Please design the trailing fork for a small aircraft's sprung nose wheel.

Datum: the pivot's centre, x toward the axle, y square to it on the spring's side. Three bolts run through the fork, each with a plain shoulder 50 mm long:
- pivot, 6 mm, at (0, 0). It carries a knuckle 22 mm wide, which reaches up to 28 mm toward the wheel;
- spring, 6 mm, at (25.0, 27.3). The eye is 12 mm round and 6 mm thick, the spring's body 15 mm;
- axle, 10 mm, at (108, 0). The hub is 32 mm wide, the tyre 110 mm across and 34 mm wide.

The fork swings 23°. At the end of the stroke the wheel pushes up with 300 N, with half as much drag on rough ground, and the spring pushes back with 875 N. It runs in wet grass and grit. We need 15 a year.

The three bolts must stay parallel, or the wheel runs crooked and the pivot binds. So the fork is one piece, milled from 7075-T6 bar, with its holes reamed in line before the slots are cut. It is tumbled and anodised, with the fits masked.

The 50 mm shoulders set a width of 49.8 mm, which leaves 0.2 mm so that the bolts do not clamp the fork. The front slot is 22.4 mm wide for the knuckle and ends 34 mm from the pivot, clear of both knuckle and spring eye. The rear slot is 38 mm wide for hub and spacers, and starts at 49 mm, 4 mm from the tyre. The 15 mm bridge between them ties the cheeks together.

The rear cheeks are the thinnest place: 5.9 mm each and about 24 mm deep. The wheel's 335 N at 59 mm gives 335 × 59 / 1,133 = 17 MPa, which leaves plenty for side knocks. Each bolt has a 9 mm radius of metal round its centre, and a 20 mm fillet blends the spring's lug into the arm.

The part in FreeCAD (millimetres):

```python
"""Nose fork."""

import math

import FreeCAD as App
import Part
from FreeCAD import Vector

BEARING = (10, 15.1, 26, 8)  # 6000: bore, inner ring, outside, width
FORK_PIVOT_Y, FORK_LENGTH, FORK_ANGLE, FORK_WIDTH, FORK_EYE = -14, 108, 47.6, 49.8, 9
FORK_SLOTS = [(22.4, 34), (38, 49)]  # width, and end from the pivot: for knuckle and wheel
STRUT_Y = 23
PIVOT = 6


def sin(degrees):
    return math.sin(math.radians(degrees))


def cos(degrees):
    return math.cos(math.radians(degrees))


def window(xs, zs, radius):
    box = Part.makeBox(xs[1] - xs[0], 120, zs[1] - zs[0], Vector(xs[0], -60, zs[0]))
    corners = [e for e in box.Edges if e.BoundBox.YLength > 119]
    return box.makeFillet(radius, corners)


def bore(diameter, x=0, y=0):
    return Part.makeCylinder(diameter / 2, FORK_WIDTH + 2, Vector(x, y, -FORK_WIDTH / 2 - 1))


FORK_LUG = ((STRUT_Y - FORK_PIVOT_Y) * cos(FORK_ANGLE), (STRUT_Y - FORK_PIVOT_Y) * sin(FORK_ANGLE))


def tangent(point, centre, radius, side):
    out = point - centre
    angle = side * math.degrees(math.acos(radius / out.Length))
    return centre + App.Rotation(Vector(0, 0, 1), angle).multVec(out) * (radius / out.Length)


def fork_body():
    """Round the pivot, the strut's lug and the axle, with a straight underside and a waist over the wheel."""
    r, lug, axle = FORK_EYE, Vector(*FORK_LUG, 0), Vector(FORK_LENGTH, 0, 0)
    waist = Vector(FORK_SLOTS[1][1] + 8, 15, 0)
    out = Vector(-sin(FORK_ANGLE), cos(FORK_ANGLE), 0) * r
    a, b = tangent(waist, lug, r, 1), tangent(waist, axle, r, -1)
    start, end = Vector(0, -r, 0), Vector(FORK_LENGTH, -r, 0)
    outline = Part.Wire([
        Part.LineSegment(start, end).toShape(),
        Part.Arc(end, Vector(FORK_LENGTH + r, 0, 0), b).toShape(),
        Part.LineSegment(b, waist).toShape(),
        Part.LineSegment(waist, a).toShape(),
        Part.Arc(a, lug + Vector(0, r, 0), lug + out).toShape(),
        Part.LineSegment(lug + out, out).toShape(),
        Part.Arc(out, Vector(-r, 0, 0), start).toShape(),
    ])
    outline.translate(Vector(0, 0, -FORK_WIDTH / 2))
    body = Part.Face(outline).extrude(Vector(0, 0, FORK_WIDTH))
    return body.makeFillet(20, [e for e in body.Edges if (e.CenterOfMass - waist).Length < 0.01])


def fork_slots():
    """Seen along the fork's y, as (x, z)."""
    (front_width, front_end), (rear_width, rear_start) = FORK_SLOTS
    return [
        window((-40, front_end), (-front_width / 2, front_width / 2), 5.5),
        window((rear_start, FORK_LENGTH + 40), (-rear_width / 2, rear_width / 2), 10),
    ]


fork = fork_body()
for cut in [bore(PIVOT + 0.05), bore(PIVOT + 0.05, *FORK_LUG), bore(BEARING[0] + 0.05, FORK_LENGTH)] + fork_slots():
    fork = fork.cut(cut)

result = fork
Part.show(result)
```
